The servo of a school robot turns between two fixed blocks. One is driven; this is the other, which only guides. Datum: the axis and this block's inner face; x to the rear, z up, distances outward.
- Servo: a boss, 9 mm across at its root and 8.9 at its end, stops 0.1 short of the inner face, with 3.9 of its length free. From it a spigot 3.8 across reaches 2.0 outward. A screw with a 5 mm washer head seats on the spigot's end.
- Post below: a stud 6.4 square, 8 long, enters the lower edge at x -5.
- Link behind: its stud enters the rear edge at z -5; its socket, 8.2 deep, waits at z +5.
- Grid size: 20 x 20 x 10. The outer face should take four more studs.
- Motion: 90° each way, slow.
- Load: about 6 N across the axis, when a pupil pushes on the near side of the fork.
- 30,000 a year.

The spigot, which has the closer fit, turns in the block. Its hole is 1.8 mm long, so 6 N gives 6 / (3.8 x 1.8) = 0.9 MPa, and plain ABS bears that without a bush. A collar 11.6 mm across and 2 mm high stands on the inner face. Its 9.2 mm bore reaches 1.9 mm over the boss and keeps the block from tilting far.

Behind the collar the floor is 1.8 mm thick, with a 4 mm hole for the spigot. The spigot stands 0.2 mm proud of the floor, so the screw tightens on it and not on the block, which stays free. The washer still overlaps the hole by 0.5 mm and keeps the block on.

The outer face has four sockets round a well 5.8 mm across for the screw's head. With post and link in place it takes only two more studs, not the four asked for: the edge sockets open into the same cells, and the studs of post and link fill the lower two, leaving 1.8 mm of the 8 that a stud needs. No block 10 mm thick can do better: an edge stud 6.4 mm wide and a socket 8 mm deep behind each other need 14.4 mm. So the lead engineer must choose before the mould is ordered: settle for two, or allow a block 20 mm thick. Two is the better choice, since a half cube of the same set, 10 mm thick, can be plugged into an upper socket where four are wanted, and has four sockets in its own outer face. The model below is 10 mm thick and takes only the two. Each edge has a socket, and the rear one also has a stud, so the link is held twice. Mould halves and four slides form it all.

The part in CadQuery (millimetres):

```python
"""Idler block. Origin on the axis, in the middle of the block's thickness: x to the rear, y up, z outward.
The inner face, from which the brief measures, lies on z = -5."""

import math
import cadquery as cq

PITCH = 10
CUBE = 2 * PITCH
CELL = PITCH / 2  # middle of a stud or socket from the middle of a face
EDGE = 0.6  # radius of a block's edges
FLOOR_R = 0.4  # round the floor of the stud's bore
DRAFT, PIN_DRAFT = 0.55, 0.8  # degrees: on the stud and in deep sockets; in the screw's well
SOCKET = 6.4  # between a socket's walls and ribs
BLOCK_WALL = (PITCH - SOCKET) / 2
WEB = 1.1  # between two sockets
RIB, RIB_PITCH = 1.2, 2.8
LEAD_IN, LEAD_DEPTH = 0.3, 0.7
SOCKET_DEPTH = PITCH - BLOCK_WALL
WINDOW_DEPTH = BLOCK_WALL + 0.2
STUD_GRIP = 0.07
STUD_LENGTH = 8
STUD_TIP = 6.1
STUD_BORE = 4
BORE_CORNER = 0.55
IDLER_BOSS, IDLER_COLLAR, IDLER_COLLAR_H, IDLER_SPIGOT, IDLER_PLAY = 9, 11.6, 2, 3.8, 0.2
END_ROOM = 5.6  # for the screw's head amid the sockets


def lean(height, draft=DRAFT):
    """What the draft takes off over that height."""
    return abs(height) * math.tan(math.radians(draft))


def slab(x, y, depth, draft=0):
    """A block over the spans x and y, from z = 0 down; draft narrows it on the way."""
    return (
        cq.Workplane("XY")
        .center(sum(x) / 2, sum(y) / 2)
        .rect(x[1] - x[0], y[1] - y[0])
        .extrude(depth, taper=draft)
        .mirror("XY")
    )


def rounded_square(size, corner):
    return cq.Sketch().rect(size, size).vertices().fillet(corner)


def square_core(size, depth):
    """A square hollow with round corners, open at z = depth."""
    return (
        slab((-size / 2, size / 2), (-size / 2, size / 2), depth, DRAFT)
        .edges("not #Z")
        .fillet(BORE_CORNER)
        .faces("<Z")
        .edges()
        .fillet(FLOOR_R)
        .translate((0, 0, depth))
    )


def stud(length=STUD_LENGTH):
    """A hollow square stud on z = 0, with a narrowed tip."""
    root, waist = SOCKET + STUD_GRIP, length / 2
    tip = (
        cq.Workplane("XY", origin=(0, 0, waist))
        .placeSketch(rounded_square(root - 2 * lean(waist), 0.6 - lean(waist)))
        .extrude(waist, taper=math.degrees(math.atan2((root - STUD_TIP) / 2, waist)))
    )
    return (
        cq.Workplane("XY")
        .placeSketch(rounded_square(root, 0.6))
        .extrude(waist, taper=DRAFT)
        .union(tip)
        .faces(">Z")
        .edges()
        .chamfer(LEAD_IN)
        .cut(square_core(STUD_BORE, length))
    )


def socket_rib(depth, length=2 * BLOCK_WALL):
    """A round-nosed rib below z = 0, from x = 0 outward, with a lead-in at its nose."""
    draft = DRAFT if depth > WINDOW_DEPTH else 0
    grow = 2 * lean(depth) if draft else 0
    return (
        cq.Workplane("XY", origin=(length / 2, 0, -depth))
        .slot2D(length + grow, RIB + grow)
        .extrude(depth, taper=draft)
        .cut(slab((-2 * RIB - LEAD_IN, LEAD_IN), (-RIB, RIB), LEAD_DEPTH, 30))
    )


def socket(ribbed, depth):
    """What a socket takes out below z = 0: its walls are plain, or stand back behind ribs
    on the sides named (E, N, W, S)."""
    west, east, south, north = ((PITCH - WEB) / 2 if side in ribbed else SOCKET / 2 for side in "WESN")
    body = slab((-west, east), (-south, north), depth, DRAFT if depth > WINDOW_DEPTH else 0)
    rib = socket_rib(depth)
    for side in ribbed:
        for y in (-RIB_PITCH / 2, RIB_PITCH / 2):
            body = body.cut(
                rib.translate((SOCKET / 2, y, 0)).rotate((0, 0, 0), (0, 0, 1), 90 * "ENWS".index(side))
            )
    return body


def on_side(body, y):
    """The body set on the block's +x side, its z outward."""
    plane = cq.Plane(origin=(PITCH, y, 0), xDir=(0, 1, 0), normal=(1, 0, 0))
    return cq.Workplane(obj=body.val().moved(plane.location))


def end_block():
    block = cq.Workplane("XY").box(CUBE, CUBE, PITCH).edges().fillet(EDGE)

    # Four sockets in the outer face, round the room for the screw
    cell = socket("WS", SOCKET_DEPTH).translate((CELL, CELL, CELL))
    for k in range(4):
        block = block.cut(cell.rotate((0, 0, 0), (0, 0, 1), 90 * k))
    room = (END_ROOM + 0.2) / 2
    block = block.cut(
        cq.Solid.makeCone(
            room,
            room - lean(SOCKET_DEPTH, PIN_DRAFT),
            SOCKET_DEPTH,
            cq.Vector(0, 0, CELL),
            cq.Vector(0, 0, -1),
        )
    )

    # The socket in the left half of each side
    window = on_side(socket("E", WINDOW_DEPTH), -CELL)
    for k in range(4):
        block = block.cut(window.rotate((0, 0, 0), (0, 0, 1), 90 * k))

    return block.union(on_side(stud(), CELL))


def make_idler_block():
    collar = (
        cq.Workplane("XY", origin=(0, 0, -CELL - IDLER_COLLAR_H))
        .circle(IDLER_COLLAR / 2)
        .circle((IDLER_BOSS + IDLER_PLAY) / 2)
        .extrude(IDLER_COLLAR_H)
    )
    spigot = (
        cq.Workplane("XY", origin=(0, 0, -CELL))
        .circle((IDLER_SPIGOT + IDLER_PLAY) / 2)
        .extrude(CELL)
    )
    return end_block().union(collar).cut(spigot)


result = make_idler_block()
```
